- Drives a cloth knife through a 3 mm pitch HTD belt, 9 mm wide. The knife's pulley has 60 teeth and a flange on the side away from the motor, and must turn at 2200 rpm; the motor runs at 6600 rpm.
- Datum: the motor's mounting face. Its pilot, 22 mm across, stands 2 mm out, and its plain 6 mm shaft ends 22 mm out.
- The belt lies from 12.5 to 21.5 mm out.
- A 6 mm mounting plate goes over the pulley after it is fixed, through a 22 mm hole.
- The belt already hangs slack on the large pulley when motor and pulley are pushed in endwise.
- Torque: 0.17 N m steady, 0.35 N m peak.
- Closed chamber; 300 a year.

The speeds ask for 3:1, so the pulley has 20 teeth, 18.3 mm over the tips. It is turned from 6061, with the grooves milled; at 0.35 N m the belt pulls with only 37 N, so aluminium is strong enough. The belt's teeth are rounded at the root, so the belt would ride on sharp groove edges and be cut. The grooves' outer edges are therefore rounded to 0.3 mm, which leaves each tooth 0.2 mm of its tip at the full diameter. The knife's pulley needs the same 0.3 mm on its grooves, or it would cut the belt instead; this is asked of its designer.

The toothed part is 10 mm long, half a millimetre more than the belt on each side. Behind it, an 8.5 mm hub of 21 mm diameter stands higher than the belt's back and stops it running toward the motor. The hub also has to pass the plate's 22 mm hole, which sets its upper limit.

There is no flange at the free end, since the belt must slip on from there; the flange on the knife's pulley keeps it from running off that way. A 1 mm chamfer leads the teeth in.

The shaft is plain, so an M3 set screw in the hub holds the pulley. It sits 4 mm from the hub's end and is tightened before the plate goes on.

CAD program (CadQuery, mm):

```python
"""Motor pulley. z = 0 at the hub's end, 3.5 mm out from the motor's face, and z runs away from the motor; the chamfer at the free end leads it into the slack belt."""

import math

import cadquery as cq

SMALL_TEETH = 20
SMALL_D = 18.3
FINE_GROOVE_W = 2
FINE_GROOVE_DEPTH = 1.2
FINE_GROOVE_TIP_R = 0.3  # a sharp edge would cut the belt at the root of its teeth
SMALL_HUB = 8.5
SMALL_HUB_D = 21
SMALL_L = 18.5
SMALL_NOSE = 1


def turned(*profile):
    """Revolves a half section of (diameter, z) about z."""
    return cq.Workplane("XZ").polyline([(d / 2, z) for d, z in profile]).close().revolve(360, (0, 0, 0), (0, 1, 0))


def rotated(q, angle):
    """The point q, turned about z by an angle in degrees."""
    a = math.radians(angle)
    return (q.x * math.cos(a) - q.y * math.sin(a), q.x * math.sin(a) + q.y * math.cos(a))


def belt_teeth(count, d, w, depth, tip_r, z0, z1):
    """The waste to cut from a larger blank to leave the teeth; the grooves have round floors, and their outer edges are rounded to tip_r."""
    floor, reach = cq.Vector(d / 2 - depth + w / 2, 0), d / 2 - tip_r
    x = (floor.x ** 2 + reach ** 2 - (w / 2 + tip_r) ** 2) / (2 * floor.x)
    edge = cq.Vector(x, (reach ** 2 - x ** 2) ** 0.5)  # floor and edge are the centres of their arcs
    tip, foot = edge.normalized() * (d / 2), floor + (edge - floor).normalized() * (w / 2)
    middle = edge + (tip + foot - edge * 2).normalized() * tip_r
    low_tip, low_middle, low_foot = [cq.Vector(q.x, -q.y) for q in (tip, middle, foot)]
    land = cq.Vector(*rotated(cq.Vector(d / 2, 0), 180 / count))
    next_tip = cq.Vector(*rotated(low_tip, 360 / count))
    arcs = [(low_middle, low_foot), (cq.Vector(d / 2 - depth, 0), foot), (middle, tip), (land, next_tip)]
    waste = cq.Workplane("XY", origin=(0, 0, z0)).circle(d).moveTo(low_tip.x, low_tip.y)
    for k in range(count):
        for through, end in arcs:
            waste = waste.threePointArc(rotated(through, 360 * k / count), rotated(end, 360 * k / count))
    return waste.close().extrude(z1 - z0)


pulley = turned(
    (6.6, 0), (SMALL_HUB_D - 0.6, 0), (SMALL_HUB_D, 0.3), (SMALL_HUB_D, SMALL_L - SMALL_NOSE - (SMALL_HUB_D - SMALL_D) / 2), (SMALL_D - 2 * SMALL_NOSE, SMALL_L),
    (6.6, SMALL_L), (6, SMALL_L - 0.3), (6, 0.3))
pulley = pulley.cut(belt_teeth(SMALL_TEETH, SMALL_D, FINE_GROOVE_W, FINE_GROOVE_DEPTH, FINE_GROOVE_TIP_R, SMALL_HUB, SMALL_L))
pulley = pulley.cut(cq.Workplane("YZ", origin=(0, 0, 4)).circle(3 / 2).extrude(SMALL_HUB_D / 2))

result = pulley
```
